Sound from a serving robot's voice has to leave its head through the ears. A cap is wanted that covers a speaker and finishes the side of the head.

- Datum: the ear's axis, at the flat face on the head's side.
- The head offers a flat ring there, from 112 to 121 mm across. Only its front half is for bonding: the rear half belongs to the back of the head, which slides out rearward between the caps when a speaker is changed.
- The speaker is 50 mm across, on the axis, with its front 12 mm inside the face.
- Sound should leave towards the rear, away from guests' eyes.
- The same cap must fit left and right.
- It may stand out by up to 45 mm.
- It is wiped daily and knocked now and then.
- Two a robot, 600 a year.

I form it from ABS, like a shallow dish with a 2.5 mm wall, and saw it off at the rim. A domed top of 55 mm radius runs into flanks at 46°. That much slope releases easily from the tool, and a knock tends to glance off it. The cap is 38 mm high.

The sloping wall meets the head's face as a rim about 3.5 mm wide, 120 mm across outside. It sits fully on the ring, so the cap needs no flange. Adhesive goes on the front half of the rim only, about 640 mm²; the rear half stays dry, or the back of the head could no longer be drawn off.

Three curved slots let the sound out. They are 3 mm wide, at radii of 20, 28 and 36 mm, and open about 500 mm² in all. They sweep 110° on one side of the cap only, which is turned to the rear. The pattern is symmetrical about that direction, so one part serves both ears. All three lie within the dome. Paint matches the cap to the head.

The part in build123d (millimetres):

```python
"""Ear cap."""

import math
from build123d import *

TAIL = 12
BOND_LINE = 0.15
EAR_HEIGHT, EAR_TIP_R, EAR_SLOPE, EAR_WALL = 38, 55, 46, 2.5
EAR_SLOT, EAR_SLOT_R, EAR_SLOT_ARC = 3, (20, 28, 36), (35, 110)  # sound outlets behind the ear: width, radii, start and sweep


def ear_body(inset):
    r, a, centre = EAR_TIP_R - inset, math.radians(EAR_SLOPE), EAR_HEIGHT - EAR_TIP_R
    flank = (r * math.sin(a), centre + r * math.cos(a))
    with BuildPart() as part:
        with BuildSketch(Plane.XZ):
            with BuildLine():
                RadiusArc((0, centre + r), flank, r)
                Polyline(flank, (flank[0] + (flank[1] + TAIL) / math.tan(a), -TAIL), (0, -TAIL), (0, centre + r))
            make_face()
        revolve(axis=Axis.Z)
    return part.part


with BuildPart() as part:
    add(ear_body(0))
    split(bisect_by=Plane.XY.offset(BOND_LINE / 2))
    add(ear_body(EAR_WALL), mode=Mode.SUBTRACT)
    with BuildSketch():
        for r in EAR_SLOT_R:
            with BuildLine(mode=Mode.PRIVATE) as middle:
                CenterArc((0, 0), r, *EAR_SLOT_ARC)
            SlotArc(middle.edge(), EAR_SLOT)
    extrude(amount=EAR_HEIGHT, mode=Mode.SUBTRACT)

result = part.part
```
